A fitter hooks a toothed belt over its pulley through a small window in the side of a robot's elbow. This part shuts the window afterwards.

- Window: 24.5 × 53.5 mm, in the middle of a flat machined pad of 37.5 × 91.5 mm.
- Two M4 threads, 9 mm deep, on the pad's long centre line, 78 mm apart.
- It may stand at most 1 mm beyond the pad's edge and 8 mm above it, screw heads included.
- It must keep out grinding dust and weld spatter; sealant may be used.
- No load besides the screws, but people will lean tools on it.
- Opened only when the belt is changed.
- Quantity: 400 a year.

Spatter rules out a thin plastic lid, and the part is flat, so it is laser-cut S235, painted to match the housing. Nothing is bent or machined.

The outline is 38 × 92 mm with R7 corners, which covers the pad to its edge. That gives a sealing face 6.5 mm wide along the window's sides and 19 mm at its ends, where the screws sit.

There are only two screws, 78 mm apart, so the plate itself must press the sealant in between. I make it 3 mm thick for that; it also takes a knock from a tool. The holes are 4.5 mm for M4. With low button heads the whole cover stands less than 6 mm above the pad.

CAD program (CadQuery, mm):

```python
"""Belt cover."""

import cadquery as cq

clear_of = {3: 3.4, 4: 4.5, 5: 5.5, 6: 6.6, 8: 9, 10: 11, 12: 13.5, 16: 17.5}

belt_cover_size = (40, 94)
belt_cover_screws = 78
sheet = 3
less = 1

result = (
    cq.Workplane("XY")
    .box(belt_cover_size[0] - 2 * less, belt_cover_size[1] - 2 * less, sheet, centered=(True, True, False))
    .edges("|Z")
    .fillet(8 - less)
    .faces(">Z")
    .workplane(origin=(0, 0, sheet))
    .pushPoints([(0, s * belt_cover_screws / 2) for s in (1, -1)])
    .hole(clear_of[4])
)
```
